A lobby robot's upper body stands on two posts, whose feet are screwed to a 3 mm aluminium deck that would flex under them. Design the brace that leads each post's bending into the deck's supports, 1,000 a year. Take the post's inner face as x = 0, its centre as y = 0 and the deck's top as z = 0. The post is 40 mm deep and has M5 threads at y = ±15, z = 45 and 130. The deck's supports have M6 threads under it at 20 mm inward from that face, y = ±84. A push on the screen bends each post with 14 N m, fore and aft. A circuit board begins 35 mm inward, and other units 115 mm ahead and behind.

The moment should reach the supports directly, without bending the deck. Spread over supports 168 mm apart, 14 N m becomes about 85 N at each.

One steel angle does this: 3 mm DC01, laser-cut, bent once and zinc plated. Its foot is 194 mm long, to pass both supports, and 33 mm wide, which stays clear of the board. The M6 screws go through foot and deck into the supports, so all three are clamped together. At a screw the foot bends over 17 mm: 85 × 17 / 45 = 32 MPa, counting 30 mm of its length.

The upright lies flat on the post and is 150 mm high, enough for both screw rows. It narrows from the full length near the deck to the post's 40 mm at the top, following the moment.

The model, in CadQuery:

```python
"""Gusset."""

import cadquery as cq

SIDES = (1, -1)
CLEAR = {2.5: 2.9, 3: 3.4, 4: 4.5, 5: 5.5, 6: 6.6, 8: 9}  # clearance holes, ISO 273 medium
POST_X = 110
POST_W = 20
POST_D = 40
POST_FLANGE = 10
POST_PITCH = POST_D - POST_FLANGE
STANDOFF_X = 80
STANDOFF_PITCH = 168
GUSSET_T, GUSSET_L, GUSSET_H, GUSSET_FOOT, GUSSET_SCREWS_Z = 3, 194, 150, 33, (45, 130)


def drill(plane, points, diameter, depth=12):
    """Holes square to a plane, as deep to both sides of it."""
    return cq.Workplane(plane).pushPoints(points).circle(diameter / 2).extrude(depth, both=True)


# the inside radius of the bend is one thickness
sheet = (
    cq.Workplane("XZ")
    .moveTo(-GUSSET_FOOT, 0)
    .lineTo(-2 * GUSSET_T, 0)
    .tangentArcPoint((0, 2 * GUSSET_T), relative=False)
    .lineTo(0, GUSSET_H)
    .lineTo(-GUSSET_T, GUSSET_H)
    .lineTo(-GUSSET_T, 2 * GUSSET_T)
    .tangentArcPoint((-2 * GUSSET_T, GUSSET_T), relative=False)
    .lineTo(-GUSSET_FOOT, GUSSET_T)
    .close()
    .extrude(GUSSET_L / 2, both=True)
)

side = (
    cq.Workplane("YZ")
    .polyline([
        (-GUSSET_L / 2, 0),
        (GUSSET_L / 2, 0),
        (GUSSET_L / 2, 16),
        (POST_D / 2, GUSSET_H),
        (-POST_D / 2, GUSSET_H),
        (-GUSSET_L / 2, 16),
    ])
    .close()
    .extrude(GUSSET_FOOT, both=True)
    .edges("|X").edges(">Z")
    .fillet(6)
)

gusset = (
    sheet.intersect(side)
    .cut(drill("YZ", [(s * POST_PITCH / 2, z) for s in SIDES for z in GUSSET_SCREWS_Z], CLEAR[5]))
    .cut(drill("XY", [(STANDOFF_X - POST_X + POST_W / 2, s * STANDOFF_PITCH / 2) for s in SIDES], CLEAR[6], 4))
)

result = gusset
```
